Seven hobby servos in a classroom robot need one board that feeds them, passes on their signals and carries the controller. Lay out the bare board: outline and holes. We build 20 a year.

It carries an Arduino Uno R3, 68.6 × 53.4 mm, on 4 mm spacers with two M3 screws. From the Uno's corner by the power jack, those holes are at (15.24, 50.8) and (66.04, 7.62) mm. Its USB socket must stay reachable at an edge.

The other parts are seven four-pin headers for servo plugs 2.5 mm thick, one four-pin control header and two single pins, all on 2.54 mm pitch. There is also a two-pole terminal on 5.08 mm pitch, a capacitor 12.5 mm across with leads 5 mm apart, and a six-pin stop button (three by two, 2.5 and 6 mm apart) that a hand must find quickly. Low parts and heavy tracks, up to 16 A for a moment, need unbroken board. Students will solder on parts of their own.

Students want free holes and the heavy tracks want none, so the board is split between them. It is FR4, 102 × 120 × 1.6 mm, drilled on a 2.54 mm grid of 36 by 47 places. Three patches, 44 × 40 mm under the Uno, 38 × 61 mm behind it and 23 × 26 mm from there to the terminal and capacitor, have no spare holes. They are kept for low parts and tracks. Without the third, the other two would stop 22 mm short of the terminal, and its heavy tracks would have to cross eight columns of free holes.

The Uno takes the front, with its USB socket toward the left edge, and leaves about 62 mm of board behind it. The seven servo headers stand there in a row, 5.08 mm apart, so 2.5 mm plugs stand clear of each other. The terminal and capacitor sit at the right. The stop button stands 9 mm in from the left edge, just behind the Uno, with no other part beside it.

Holes follow the leads: 1 mm for pins, 1.3 mm for the terminal, 1.2 mm for the capacitor, 0.9 mm for the button and 3.2 mm for the M3 screws.

CAD program (CadQuery, mm):

```python
"""Power board. Origin at its middle, on the underside; x to the right, y to the rear. The Uno's corner by the power jack is at UNO_AT."""

import math
import cadquery as cq

PITCH = 2.54
BOARD_W = 102
BOARD_L = 120
BOARD_T = 1.6
GRID_COLUMNS, GRID_ROWS, GRID_HOLE, TERMINAL_HOLE, CAP_HOLE, MOUNT_HOLE = 36, 47, 1, 1.3, 1.2, 3.2
CHANNEL_ORDER = ("roll", "swing", "thumb", "index", "middle", "ring", "little")
HEADERS = {name: ((2 * k - 5.5) * PITCH, 7 * PITCH) for k, name in enumerate(CHANNEL_ORDER)}  # pin 1: jumper, then signal, supply, ground
VIN_PIN, GROUND_PIN = (11.5 * PITCH, 11 * PITCH), (3.5 * PITCH, 20 * PITCH)
CONTROLS = {name: ((k - 1.5) * PITCH, GROUND_PIN[1]) for k, name in enumerate(("start", "running", "data", "clock"))}  # header behind the servo plugs
TERMINAL_AT = (16.5 * PITCH, 11 * PITCH)
CAP_AT = (13.5 * PITCH, 17 * PITCH)
CAP_PITCH = 5
SWITCH_AT, SWITCH_HOLES = (-42, 3), [(x, y, 0.9) for x in (-2.5, 0, 2.5) for y in (-3, 3)]  # stop button at the free left edge, behind the USB socket
SOLID_PATCHES = [(-18, -44, 26, -4), (-18, -4, 20, 57), (20, 21, 43, 47)]  # no perforations under the Uno, behind it and on the way to the terminal, for low parts and heavy tracks
UNO_AT = (-39, -55.5)
UNO_HOLES = [(15.24, 50.8), (66.04, 7.62), (13.97, 2.54), (66.04, 35.56)]
MOUNTS = [(UNO_AT[0] + x, UNO_AT[1] + y) for x, y in UNO_HOLES[:2]]


def part_holes():
    """x, y and diameter of the holes that take leads."""
    pins = [(x, y + k * PITCH) for x, y in HEADERS.values() for k in range(4)] + [VIN_PIN, GROUND_PIN, *CONTROLS.values()]
    return ([(x, y, GRID_HOLE) for x, y in pins] + [(TERMINAL_AT[0], TERMINAL_AT[1] + k * PITCH, TERMINAL_HOLE) for k in (-1, 1)]
            + [(CAP_AT[0] + k * CAP_PITCH / 2, CAP_AT[1], CAP_HOLE) for k in (-1, 1)] + [(SWITCH_AT[0] + x, SWITCH_AT[1] + y, d) for x, y, d in SWITCH_HOLES])


def perforations():
    """The empty holes of the grid."""
    taken = [(x, y, 2.2) for x, y, _ in part_holes()] + [(x, y, 4.4) for x, y in MOUNTS] + [(*TERMINAL_AT, 1), (*SWITCH_AT, 4)]
    grid = [((i - (GRID_COLUMNS - 1) / 2) * PITCH, (j - (GRID_ROWS - 1) / 2) * PITCH) for i in range(GRID_COLUMNS) for j in range(GRID_ROWS)]
    return [(x, y) for x, y in grid if not any(x0 < x < x1 and y0 < y < y1 for x0, y0, x1, y1 in SOLID_PATCHES)
            and all(math.hypot(x - u, y - v) > r for u, v, r in taken)]


holes = [(x, y, GRID_HOLE) for x, y in perforations()] + part_holes() + [(x, y, MOUNT_HOLE) for x, y in MOUNTS]
outline = cq.Workplane("XY").rect(BOARD_W, BOARD_L)
for diameter in sorted({d for _, _, d in holes}):
    outline = outline.pushPoints([(x, y) for x, y, d in holes if d == diameter]).circle(diameter / 2)
board = outline.extrude(BOARD_T, clean=False)

result = board
```
